Under each motor of a spraying drone hangs an open-bottomed electronics tray that needs a lower cover, which also carries the spray atomizer: 16,000 a year, in constant mist. Take the origin where arm and motor axes cross, x outward along the arm, z up. The cover screws up to the tray with four M3 at (-22,±39) and (31,±39), face z 0.5; it meets an upper shell at z -17, whose outline there is 120 long and 112 wide at most, and closes round a 50 mm arm clamp that enters from inboard, through a straight-sided notch in that shell, 52.5 wide at z -17. The atomizer, about 0.15 kg with a disc at 16,000 rpm, bolts under it at z -46 with two 2.9 mm screws at y ±20, and needs a cable way at the centre and an 8 mm liquid tube at x -22.

I mould the bowl in PC, blended with PBT to bear the spray, because it takes knocks from crops.

It carries on the upper shell's outline at z -17 and shrinks to 58% of it at the floor, which gives the facets plenty of draft and leaves the downwash a smaller face. Walls are 2 mm, and 1.6 mm round the screw wells. The floor is 3 mm, because the atomizer hangs from it and shakes it.

The four M3 screws need to clamp at z 0.5, well above the split. So each sits up a 7 mm well that opens in the sloping side and ends in a 2 mm seat. A short screw then does, and the well stays closed to the inside.

A shallow arc in the inboard edge clears the arm clamp by 0.3 mm. The arc alone wouldn't close the bowl round the clamp: at z -17 the shell's notch is 52.5 mm wide and the clamp only 36.7, so a three-cornered gap, 7.9 mm wide at its foot and 17 mm high, would let mist in on each side. So the inboard wall has an ear on each side of the arc, rooted on its inner face and rising to z -1. It is 2 mm thick at its root and thins to 1.3 mm at its tip, to draw from the mould. The ear stands inside the shell's 2 mm wall and laps 2 mm behind the notch's edge, so that it covers the gap up to where the clamp all but fills the notch, with 0.3 mm of play to clamp and shell. The floor has a 14 mm hole for the cable, an 8.2 mm one for the tube and two 3 mm drains, as some mist will always get in.

CAD program (build123d, mm):

```python
"""Pod bowl."""

import math
from functools import cache
from itertools import combinations
from build123d import *

SHELL = 2
DRAFT = 1
CLEAR_M3 = 3.4
CLAMP_GAP = 0.5
POD_PLAN = [(-60, 31), (-30, 56), (30, 56), (60, 36)]
POD_FLOOR = -46
POD_SPLIT = -17
POD_BELT = 22
POD_TOP = 28
POD_LEVELS = ((POD_FLOOR, 0.58), (POD_SPLIT, 1), (POD_BELT, 0.98), (POD_TOP, 0.93))
BOWL_FLOOR = 3
BOWL_SCREWS = [(-22, 39), (-22, -39), (31, 39), (31, -39)]
WELL_D = 7
SADDLE_D = 50
EAR_CORNERS = [(-57.7, 28.3, -19.5), (-55.6, 28.3, -19.5), (-57.2, 28, -1), (-55.9, 28, -1)]  # of the edge behind the shell; the root is sunk in the wall
ATOMIZER_SCREW_Y = 20
FEED_X = -22
FEED_D = 8


def tan(degrees):
    return math.tan(math.radians(degrees))


def outline(points, radius=0):
    """A flat face through points (x, y) or (x, y, corner radius)."""
    if sum(a[0] * b[1] - a[1] * b[0] for a, b in zip(points, [*points[1:], points[0]])) < 0:
        points = points[::-1]
    with BuildSketch() as flat:
        Polygon(*(p[:2] for p in points), align=None)
        for x, y, *own in points:
            if corner := own[0] if own else radius:
                fillet(flat.vertices().sort_by_distance((x, y, 0))[0], corner)
    return flat.sketch


def turned(profile):
    """A body of revolution about z from (radius, z) points."""
    with BuildPart() as body:
        revolve(Plane.XZ * outline(profile), Axis.Z)
    return body.part


def post(d, root, tip, angle=DRAFT):
    """A round post along z, d across at its tip and growing toward its root."""
    return turned([(0, root), (d / 2 + abs(tip - root) * tan(angle), root), (d / 2, tip), (0, tip)])


def faceted(corners, inset=0):
    """The convex faceted body over these corners, with every facet moved inward by inset."""
    points, facets = [Vector(p) for p in dict.fromkeys(corners)], {}
    for a, b, c in combinations(points, 3):
        normal = (b - a).cross(c - a)
        if normal.length > 1e-6:
            for way in (normal.normalized(), -normal.normalized()):
                (i, j, k), reach = way, way.dot(a)
                if all(i * x + j * y + k * z < reach + 1e-6 for x, y, z in corners):
                    facets[round(i, 5), round(j, 5), round(k, 5)] = Plane(a - way * inset, z_dir=way)
    with BuildPart() as body:
        Box(2000, 2000, 2000)
        for facet in facets.values():
            split(bisect_by=facet, keep=Keep.BOTTOM)
    return body.part


@cache
def pod_body(inset=0, foot=POD_LEVELS[:2]):
    return faceted([(x * k, side * y * k, z) for z, k in foot + POD_LEVELS[2:] for x, y in POD_PLAN for side in (1, -1)], inset)


@cache
def bowl_body(inset=0):
    """The bowl's form with its four screw wells; inset gives the room inside."""
    with BuildPart() as body:
        add(pod_body(inset))
        split(bisect_by=Plane.XY.offset(POD_SPLIT), keep=Keep.BOTTOM)
        if inset:
            split(bisect_by=Plane.XY.offset(POD_FLOOR + BOWL_FLOOR))
        with Locations(*BOWL_SCREWS):
            add(post(WELL_D + 1.6 * inset, POD_FLOOR, CLAMP_GAP - SHELL + inset), mode=Mode.SUBTRACT)
    return body.part


with BuildPart() as bowl:
    add(bowl_body())
    add(bowl_body(SHELL), mode=Mode.SUBTRACT)
    with Locations(*BOWL_SCREWS):
        add(post(WELL_D + 1.6 * SHELL, POD_SPLIT, CLAMP_GAP))
        add(post(WELL_D, POD_FLOOR, CLAMP_GAP - SHELL), mode=Mode.SUBTRACT)
        Cylinder(CLEAR_M3 / 2, 10, mode=Mode.SUBTRACT)
    # Ears that cover the shell's notch beside the clamp; the arc trims them
    add([faceted([(x, side * y, z) for x, far, z in EAR_CORNERS for y in (15, far)]) for side in (1, -1)])
    with BuildSketch(Plane.YZ.offset(POD_PLAN[1][0])):
        Circle(SADDLE_D / 2 + 0.3)
    extrude(amount=-40, mode=Mode.SUBTRACT)
    with BuildSketch(Plane.XY.offset(POD_FLOOR)):
        Circle(7)
        with Locations((FEED_X, 0)):
            Circle(FEED_D / 2 + 0.1)
        with Locations((0, ATOMIZER_SCREW_Y), (0, -ATOMIZER_SCREW_Y)):
            Circle(CLEAR_M3 / 2)
        with Locations((12, 26), (12, -26)):  # drains
            Circle(1.5)
    extrude(amount=BOWL_FLOOR, mode=Mode.SUBTRACT)

result = bowl.part
```
